This part rides along a servo's screw and moves the aileron pushrod. Heights are from the circuit board's top; sideways sizes are centred on the screw.

- Screw: M1.6 x 0.35, steel, axis at 3.0 mm.
- Guide room: 15.7 mm long, 3.3 mm wide at the board and 3.23 mm at its ceiling, which is at 1.9 mm. Above it is a channel 2.7 mm wide, round about the screw.
- Roof: outside at 4.5 mm, with a slot 15.5 x 1.1 mm. Nothing may pass 6.6 mm.
- Travel: 9.1 mm, stopping short of the end walls.
- Wiper: 0.08 mm bronze, lying against this part's underside at 0.8 mm, with two 0.7 mm holes 1.8 mm apart. It presses on two strips, 1.1 mm wide, centred 1.0 mm either side.

Pushrods are 0.4 to 0.6 mm wire, pulling and pushing 0.98 N along the screw. 100,000 a year.

The pushrod pulls above the screw and tries to tip the part, so the foot is nearly as long as the travel allows: 5.6 + 9.1 = 14.7 mm in a 15.7 mm room. With 0.05 mm of play above and below, it pitches by about 1° at most. Two runners, 0.6 mm wide, ride on the board between the strips.

Acetal slides well on steel, so the body is its own nut: 4.5 mm of tapped thread, nearly 13 turns, in a 0.47 mm wall. Moulding suits the shape and the volume.

The tab is 0.9 mm thick in the 1.1 mm slot and reaches 6.6 mm, the full height allowed, with nothing to spare. Its holes of 0.7, 0.6 and 0.5 mm each give a wire 0.1 mm of play. They sit at 5.5 mm: clear of the roof, but only 2.5 mm above the screw, which keeps the tipping moment at 2.45 N·mm.

Two 0.6 mm pegs pass through the wiper and are heat-staked to 1.0 mm heads.

CAD program (CadQuery, mm):

```python
"""Slider. Foot, threaded body and tab. The long foot runs between the cavity's ceiling and the board and shares the pushrod's moment
with the thread, so that the slider pitches by 1.1 degrees at most. The pegs are moulded long, and staked over the wiper."""

from math import radians, tan
import cadquery as cq

AXIS_Z = 3.0
GUIDE_PLAY = 0.05  # over and under the slider's foot; the heights of foot and cavity are each held to 0.045
SIDE_PLAY = 0.07  # on each side of the foot, whose width crosses the mould's parting; the thread centres the slider
DRAFT = 1
CAVITY_W = 3.3
CAVITY_H = 1.9
THREAD_D = 1.6
SLIDER_L = 4.5
TAB_T, TAB_TOP, TAB_R, TAB_EDGE_R = 0.9, 6.6, 0.9, 0.25
LINK_HOLES, LINK_PITCH, LINK_Z = (0.7, 0.6, 0.5), 1.25, 5.5
NUT_WALL, FOOT_L, FOOT_Z, FOOT_R = 0.47, 5.6, 0.8, 0.06
BODY_D = THREAD_D + 2 * NUT_WALL
FOOT_W, FOOT_TOP = CAVITY_W - 2 * CAVITY_H * tan(radians(DRAFT)) - 2 * SIDE_PLAY, CAVITY_H - GUIDE_PLAY
RUNNER_L, RUNNER_W, RUNNER_R, NUT_MOUTH_D = 0.45, 0.6, 0.1, 1.8
PEGS, PEG_D, HEAD_D, HEAD_H = (-1.2, 0.6), 0.6, 1.0, 0.2
WIPER_T = 0.08
BASE = (True, True, False)
staked = True
bore = THREAD_D

# Tab
tab = (
    cq.Workplane("XY", origin=(0, 0, AXIS_Z))
    .box(SLIDER_L, TAB_T, TAB_TOP - AXIS_Z, centered=BASE)
    .edges("|Y and >Z")
    .fillet(TAB_R)
    .faces("|Y")
    .edges("not <Z")
    .fillet(TAB_EDGE_R)
)
# Body
body = (
    cq.Workplane("YZ")
    .moveTo(-BODY_D / 2, FOOT_Z)
    .lineTo(BODY_D / 2, FOOT_Z)
    .lineTo(BODY_D / 2, AXIS_Z)
    .threePointArc((0, AXIS_Z + BODY_D / 2), (-BODY_D / 2, AXIS_Z))
    .close()
    .extrude(SLIDER_L / 2, both=True)
)
# Foot
foot = (
    cq.Workplane("XY", origin=(0, 0, FOOT_Z))
    .box(FOOT_L, FOOT_W, FOOT_TOP - FOOT_Z, centered=BASE)
    .edges("|X and >Z")
    .fillet(FOOT_R)
)
# Runners, which ride on the board between the strips
runners = (
    cq.Workplane("XY", origin=(0, 0, GUIDE_PLAY))
    .rarray(FOOT_L - RUNNER_L, 1, 2, 1)
    .box(RUNNER_L, RUNNER_W, FOOT_Z - GUIDE_PLAY, centered=BASE)
    .edges("|Y and <Z")
    .fillet(RUNNER_R)
)
slider = tab.union(body).union(foot).union(runners)
# Nut thread, countersunk where the screw enters
slider = slider.copyWorkplane(cq.Workplane("YZ", origin=(SLIDER_L / 2, 0, AXIS_Z))).cskHole(bore, NUT_MOUTH_D, 90)
# Pushrod holes
for step, diameter in enumerate(LINK_HOLES, -1):
    slider = slider.cut(
        cq.Workplane("XZ").moveTo(step * LINK_PITCH, LINK_Z).circle(diameter / 2).extrude(TAB_T, both=True)
    )
# Pegs
slider = slider.union(
    cq.Workplane("XY", origin=(0, 0, FOOT_Z))
    .pushPoints([(x, 0) for x in PEGS])
    .circle(PEG_D / 2)
    .extrude(-(WIPER_T if staked else WIPER_T + HEAD_H * (HEAD_D / PEG_D) ** 2))
)
if staked:
    slider = slider.union(
        cq.Workplane("XY", origin=(0, 0, FOOT_Z - WIPER_T - HEAD_H))
        .pushPoints([(x, 0) for x in PEGS])
        .circle(HEAD_D / 2)
        .extrude(HEAD_H)
    )

result = slider
```
